Base of a 263 kg (loaded) driverless vehicle; 100 a year, indoors. Datum: midway between the drive wheels, x forward, y left.
- Fits inside skirts at x ±398 and y ±298, inner corner radius 48.
- Drive wheels and their upright motors pass through it within x ±70, from |y| = 109 outward; they go in from below, with a brake lever that reaches in to |y| = 83. Upright sills at |y| = 268 bridge this room.
- Carries frame legs at x −255, −150 and 255, |y| = 283.
- Below it: wheel-arm pivots at x 125, |y| 157 and 283, up to 1.7 kN a pair; rear castors at (−330, ±235), up to 0.9 kN each.
- Battery centred at x 142, held by M6 rods at y ±138.
- M5 sensor screws at x 0 and ±300, y ±55; M4 tilt sensor at (−60, ±24); M4 obstacle sensor screws from below at (±370, ±25).
- Cables in 20 mm grommets at (250, 0), (250, 110) and (−250, −110).

Everything meets in one plane, so one flat plate locates it all: 796 x 596 mm of 6 mm S235, laser cut, then drilled and tapped in a jig. Six millimetres gives the M6 rods six turns of thread without nuts, and is thick enough to weld lugs and legs to.

The wheel wells span x ±76 and start at |y| = 80. That leaves 6 mm beside the wheel room, and lets the brake levers pass with 3 mm to spare. Only a neck 160 mm wide remains between the wells, too little to carry the bending alone; the sills at |y| = 268 take it across.

Six windows with round corners save mass where nothing is fastened. The one at x −190 also lets cables through, and the one under the battery leaves a rim for it to rest on. The plate's corners have the skirt's 48 mm radius, so the skirt lies close all round.

The model, in build123d:

```python
"""Chassis plate."""

from functools import cache
from build123d import *

WIDTH = 600
HALF = WIDTH / 2
END_X, CORNER_R = 400, 50
SKIRT_T = 2
BUMPER_LEAD_Y = 110
CHASSIS_X = END_X - SKIRT_T
SENSOR_X = 370
CHASSIS_T = 6
TILT_X, TILT_PITCH = -60, 48
TILT_SCREWS = [(TILT_X, s * TILT_PITCH / 2) for s in (1, -1)]
TAPE_X = 300
POST_Y = 55
LEAD_X = 250
SMALL_WAY = 20
CHASSIS_WAYS = [(LEAD_X, 0), (LEAD_X, BUMPER_LEAD_Y), (-LEAD_X, -BUMPER_LEAD_Y)]
POSTS = [(x, s * POST_Y) for x in (TAPE_X, 0, -TAPE_X) for s in (1, -1)]
BATTERY_X = 142
STRAP_Y = 138
WELL_X = 76
WELL_Y = 80
CLEAR = {3: 3.4, 4: 4.5, 5: 5.5, 6: 6.6, 8: 9, 10: 11}
SIDES = (1, -1)
UP = (0, 0, 1)
AHEAD = (1, 0, 0)
LEFT = (0, 1, 0)
CUT = Mode.SUBTRACT
STANDING = (Align.CENTER, Align.CENTER, Align.MIN)


def facing(point, way):
    """The place whose z axis points that way; its x axis points up where it can."""
    return Plane(origin=point, x_dir=AHEAD if way[2] else UP, z_dir=way).location


def rounds(axis, d, limits, spots=((0, 0),), mode=Mode.ADD):
    """Cylinders along an axis between limits; a spot gives the other two coordinates."""
    k, low = "XYZ".index(axis), min(limits)
    with Locations(*[facing((*spot[:k], low, *spot[k:]), (AHEAD, LEFT, UP)[k]) for spot in spots]):
        Cylinder(d / 2, max(limits) - low, align=STANDING, mode=mode)


def holes(axis, d, limits, spots=((0, 0),)):
    rounds(axis, d, limits, spots, CUT)


@cache
def make_chassis_plate():
    with BuildPart() as plate:
        with BuildSketch():
            RectangleRounded(2 * CHASSIS_X, WIDTH - 2 * SKIRT_T, CORNER_R - SKIRT_T)
            with Locations((0, HALF), (0, -HALF)):
                RectangleRounded(2 * WELL_X, 2 * (HALF - WELL_Y), 10, mode=CUT)  # wheel wells
            with Locations((-190, 0)):
                RectangleRounded(170, 190, 20, mode=CUT)  # cable way and lightening
            with Locations((BATTERY_X, 0)):
                RectangleRounded(110, 190, 20, mode=CUT)
            with Locations((210, 205), (210, -205)):
                RectangleRounded(60, 80, 15, mode=CUT)
            with Locations((-180, 195), (-180, -195)):
                RectangleRounded(140, 90, 20, mode=CUT)
        extrude(amount=CHASSIS_T)
        through = (0, CHASSIS_T)
        holes("Z", SMALL_WAY, through, CHASSIS_WAYS)
        holes("Z", 6, through, [(BATTERY_X, s * STRAP_Y) for s in SIDES])
        holes("Z", 5, through, POSTS)
        holes("Z", 4, through, TILT_SCREWS)
        holes("Z", CLEAR[4], through, [(i * SENSOR_X, k * 25) for i in SIDES for k in SIDES])
    return plate.part


result = make_chassis_plate()
```
